The spreader under a farm drone has an open-topped box for its servo and controller. Close it against granules and dust.

Datum: the spreader's axis, at the level of the box's flat rim; x across, y toward the box.
- At the rim the box's outer walls are at x = ±75.5, y = 58.5 and y = 95.5.
- A round collar stands up in front of the box, out to y = 54.5.
- Four bosses, flush with the rim, take 4.2 mm tapping screws at x = ±66, y = 68 and 86.
- The servo ends 2.3 mm below the rim.
- A 6 mm cable comes down to the controller at x = -48, y = 82. It needs a seal there, and its plug, 10 x 14 mm with corners rounded by 2 mm, must pass.
- A mechanic opens it with a screwdriver.
- No load but handling and falling granules; 200 a year.

Rim and bosses are level and the servo stays below them, so the lid can be flat. It is printed from PA12 powder: tough, unharmed by fertiliser dust, and free of a mould that 200 simple lids a year would hardly repay.

It is 151 mm wide and runs from y = 58.5 to 95.5. That leaves 4 mm to the collar and puts the edge flush with the box's walls, so nothing overhangs to catch a hand or a granule. The corners are rounded by 5 mm.

At 2.5 mm it suits a common slit grommet, and the rim carries it under a hand or falling granules. But the screws sit near its ends, 132 mm apart. With 1,700 MPa for PA12 and a section of 48 mm4, 1 N lifts the middle by 132³ / (48 x 1,700 x 48) = 0.6 mm. The screws pull a plain bow flat, but so limp a lid hardly presses on the rim between them, and a dip of 0.2 mm in either stays open. Laid on dry, the lid keeps out granules but not dust. So a 2 mm bead of neutral-cure silicone goes on the rim all round each time the lid is closed, after the old one is scraped off. The screws are tightened while it is wet, so it fills the dips without any pressure from the lid, and it cures overnight. With the screws out, the screwdriver prises the lid off it. The grommet's 16 mm hole lies straight above the controller. The plug, 15.7 mm across its corners, just passes and goes first, and the grommet closes round the cable afterwards. The screw holes are 4.7 mm, clear of a 4.2 mm screw with something over for a printed part's tolerance.

The part in build123d (millimetres):

```python
"""Drive lid. It is closed on a wet bead of neutral-cure silicone, all round the rim."""

import math
from typing import NamedTuple
from build123d import *

SHELL = 2.5
GROMMET_D = 16
DRIVE_BOX = (76, 58.5, 96, 8)  # half width, front, back, rim
DRIVE_LID_SCREWS = [(x, y) for y in (86, 68) for x in (66, -66)]
PITCH = {3: 0.5, 4: 0.7, 5: 0.8, 6: 1, 8: 1.25}
Z = Vector(0, 0, 1)


class Bore(NamedTuple):
    """A hole from a point on the surface. kind: drill, ream, tap (blind) or tap through."""
    at: tuple
    along: Vector
    d: float
    depth: float
    kind: str = "drill"
    sink: float = 0
    fine: float = 0

    @property
    def pitch(self):
        return self.fine or PITCH[self.d]

    @property
    def core(self):
        return round(self.d - self.pitch, 2) if "tap" in self.kind else self.d

    @property
    def drilled(self):
        return self.depth + 2 * self.pitch if self.kind == "tap" else self.depth


def drill(bores):
    """Takes the holes out of the part that is being built; blind threads end in the drill's point."""
    cutters = []
    for b in bores:
        mouth = Plane(b.at, z_dir=b.along)
        cutters.append(Solid.make_cylinder(b.d / 2, b.depth, mouth))
        if b.kind == "tap":
            cutters.append(Solid.make_cylinder(b.core / 2, b.drilled, mouth))
            cutters.append(Solid.make_cone(b.core / 2, 0, 0.3 * b.core, mouth.offset(b.drilled)))
        if b.sink:
            cutters.append(Solid.make_cone(b.sink / 2, 0, b.sink / 2, mouth))
    add(cutters, mode=Mode.SUBTRACT)


def contour(*corners):
    """A face through the corners (x, y); a third number rounds that corner."""
    points, edges, ends = [Vector(c[0], c[1]) for c in corners], [], []
    for k, (corner, p) in enumerate(zip(corners, points)):
        back, on = (points[k - 1] - p).normalized(), (points[(k + 1) % len(points)] - p).normalized()
        radius, half = corner[2] if len(corner) > 2 else 0, math.radians(back.get_angle(on)) / 2
        ends.append((p + back * radius / math.tan(half), p + (back + on).normalized() * radius * (1 / math.sin(half) - 1), p + on * radius / math.tan(half)) if radius else (p, None, p))
    for (start, middle, end), (following, _, _) in zip(ends, ends[1:] + ends[:1]):
        if middle is not None:
            edges.append(Edge.make_three_point_arc(start, middle, end))
        if (following - end).length > 1e-5:
            edges.append(Edge.make_line(end, following))
    return Face(Wire(edges))


def prism(face, plane, start, end, mode=Mode.ADD):
    """Extrudes the face between two offsets of the plane."""
    extrude(plane.offset(start) * face, amount=end - start, dir=plane.z_dir, mode=mode)


def block(xs, ys, zs, radius=0, mode=Mode.ADD):
    """A box between the given limits, with its upright edges rounded."""
    prism(contour(*[(xs[i], ys[j], radius) for i, j in ((0, 0), (1, 0), (1, 1), (0, 1))]), Plane.XY, *zs, mode=mode)


LID_LEAD = (-48, 82)

half, front, back, _ = DRIVE_BOX
with BuildPart() as lid:
    block((-half + 0.5, half - 0.5), (front, back - 0.5), (0, SHELL), 5)
    drill([Bore((*LID_LEAD, 0), Z, GROMMET_D, SHELL), *[Bore((*at, 0), Z, 4.7, SHELL) for at in DRIVE_LID_SCREWS]])

result = lid.part
```
